The battery of a small carrier slides out at the rear, behind a door that opens by hand and shuts with a push. Positions are from the opening's centre line and its sill.

- The opening is 320 mm wide and 178 mm high, between steel posts whose corners are rounded by 3 mm.
- Two hinges are welded to the door's outside. Their pins are 160 mm to the right, 41 and 137 mm up.
- Two spring latches are riveted on at the same heights, centred 127 mm to the left. Each has four 3 mm rivets, spaced 44 mm across and 20 mm in height.
- The latches' keepers begin 163 mm to the left, and the door swings past them.
- A rail overhangs the door 178 mm up.
- The closed door rests on the left post and holds the battery in through a foam pad, which it squeezes by 6 mm: allow 150 N in the middle.
- Outdoors. 200 a year.

Its neighbours leave little room at three edges. On the left the door must rest on the post, which begins at 160 mm, yet pass the keepers at 163: it ends at 162, with 2 mm of lap and 1 mm of air. The lap lies on the post's rounded corner, so this edge seats 0.2 mm behind the post's face, which does no harm. On the right it stops at 155, short of the hinge pins. At the top it stays 2 mm under the overhanging rail, and at the foot it laps the sill by 4 mm. That makes 317 x 180 mm.

It is a flat laser-cut sheet of 2 mm mild steel, painted against rust once the hinges are welded on. With 150 N in the middle of the 330 mm between hinge pins and keepers, the moment is 12.4 N m, and the stress about 103 MPa, under half the steel's yield point of 235. The sheet bows by about 4.5 mm, less than the pad's squeeze of 6, so it needs no folded edges.

Eight 3.2 mm holes take the latches' rivets. A 12 x 40 mm slot is cut near the hinge side.

The model, in build123d:

```python
"""Door, seen from behind. The origin lies on the opening's centre line, 86 mm above the sill, on the door's inner face; Y is up, and Z points outward."""

from build123d import *

SHEET = 2
RAIL = (20, 40, 2, 3)  # rectangular tube: width, height, wall, corner radius
RAIL_H = RAIL[1]
DECK_TOP = 450
RIM = 28
DECK_Z = DECK_TOP - RIM
HULL_Z = 164
SILL_Z = HULL_Z + RAIL_H
LINTEL_Z = DECK_Z - RAIL_H
BAY_Z = (LINTEL_Z + SILL_Z) / 2
DOOR_LEFT = -162
DOOR_RIGHT = 155
DOOR_Z = 290
DOOR_H = 180
DOOR_SLOT = (12, 40, 2)
DOOR_SLOT_Y = 105
FITTING_Z = (BAY_Z - 48, BAY_Z + 48)
LATCH_Y = -127
LATCH_RIVETS = (44, 20)

with BuildPart() as door:
    with BuildSketch():
        with Locations(((DOOR_LEFT + DOOR_RIGHT) / 2, 0)):
            RectangleRounded(DOOR_RIGHT - DOOR_LEFT, DOOR_H, 2)
        with Locations(*[(LATCH_Y, z - DOOR_Z) for z in FITTING_Z]), GridLocations(*LATCH_RIVETS, 2, 2):
            Circle(3.2 / 2, mode=Mode.SUBTRACT)
        with Locations((DOOR_SLOT_Y, 0)):
            RectangleRounded(*DOOR_SLOT, mode=Mode.SUBTRACT)
    extrude(amount=SHEET)

result = door.part
```
